- Closes the foot of the innermost tube of a telescopic pool pole, holds the bearing sleeve on that tube from below, and takes the knock when the pole is pushed shut.
- Datum: the tube's foot, z up into the tube.
- Tube: 19.05 mm outside, 17.05 mm bore, with a 6 mm cross hole through both walls at z 9.5. Nothing may stand out of the hole, because the bearing sleeve covers it.
- Bearing sleeve: 19.9 mm outside, round the tube, its end at z 0.
- Tube outside these: 20.2 mm bore, in which this part slides without rubbing hard.
- Stop when shut: a ring, 16.9 to 19.3 mm across, at z −2.
- Load: 50 N downward through the bearing sleeve, if a full vacuum hangs on an unclamped pole.
- Water must drain through. 50,000 a year.

The load tries to pull the plug out of the tube, so it needs a positive catch and not just a press fit. I mould it in acetal, which snaps in and slides on aluminium.

A spigot 13 mm long is 0.09 mm larger than the bore and holds without rattle. A slit on each side of the catch line, 1.2 mm wide, runs right across and frees two opposite fingers. Each finger carries a barb 0.5 mm high that snaps into the cross hole and stays within the 1 mm wall. Its square face is about 4.2 mm wide and takes 25 N. In the round hole its corners bear first, so the pull is to be tested.

The flange is 2 mm thick, which puts its underside on the stop. At 19.9 mm across it backs the full end of the bearing sleeve and leaves 0.3 mm in the tube outside. The middle is open, about 14 mm across, so that the pole drains.

CAD program (FreeCAD, mm):

```python
"""Upper plug."""

import FreeCAD as App
import Part
from FreeCAD import Vector

RUNNING = 0.3
TUBES, TUBE_WALL = (25.4, 22.225, 19.05), 1
PLUG_FLANGE, PLUG_SPIGOT, PLUG_SLIT = 2, 13, 1.2
PRESS = 0.09
CATCH_HOLE = 6
PLUG_BARB = 0.5
PLUG_CATCH = 9.5


def turned(points):
    """A profile of (radius, height) revolved about the z axis."""
    corners = [Vector(r, 0, z) for r, z in points]
    profile = Part.Face(Part.makePolygon(corners + corners[:1]))
    return profile.revolve(Vector(0, 0, 0), Vector(0, 0, 1), 360)


def plug_slits(k):
    return [
        Part.makeBox(
            TUBES[k], PLUG_SLIT, PLUG_SPIGOT - 0.4,
            Vector(-TUBES[k] / 2, side * (CATCH_HOLE + PLUG_SLIT) / 2 - PLUG_SLIT / 2, 0.4),
        )
        for side in (1, -1)
    ]


k = 1

guide, spigot = TUBES[k] / 2 - TUBE_WALL - RUNNING / 2, TUBES[k + 1] / 2 - TUBE_WALL + PRESS / 2
plug = turned([
    (spigot - 1.4, -PLUG_FLANGE),
    (guide - 0.5, -PLUG_FLANGE),
    (guide - 0.02, 0.5 - PLUG_FLANGE),
    (guide, -0.06),
    (spigot, 0),
    (spigot, PLUG_SPIGOT - 1.5),
    (spigot - 0.5, PLUG_SPIGOT),
    (spigot - 1.7, PLUG_SPIGOT),
])
barbs = turned([
    (spigot - 1, PLUG_CATCH - 2),
    (spigot + PLUG_BARB, PLUG_CATCH - 2),
    (spigot + PLUG_BARB, PLUG_CATCH - 1.4),
    (spigot - 0.1, PLUG_CATCH + 2),
    (spigot - 1, PLUG_CATCH + 2),
])
pin = Part.makeCylinder((CATCH_HOLE - 0.2) / 2, 2 * guide, Vector(-guide, 0, PLUG_CATCH), Vector(1, 0, 0))
barbs = barbs.common(pin).removeSplitter()
plug = plug.fuse(barbs).removeSplitter()
plug = plug.cut(plug_slits(k)).removeSplitter()

result = plug
Part.show(result)
```
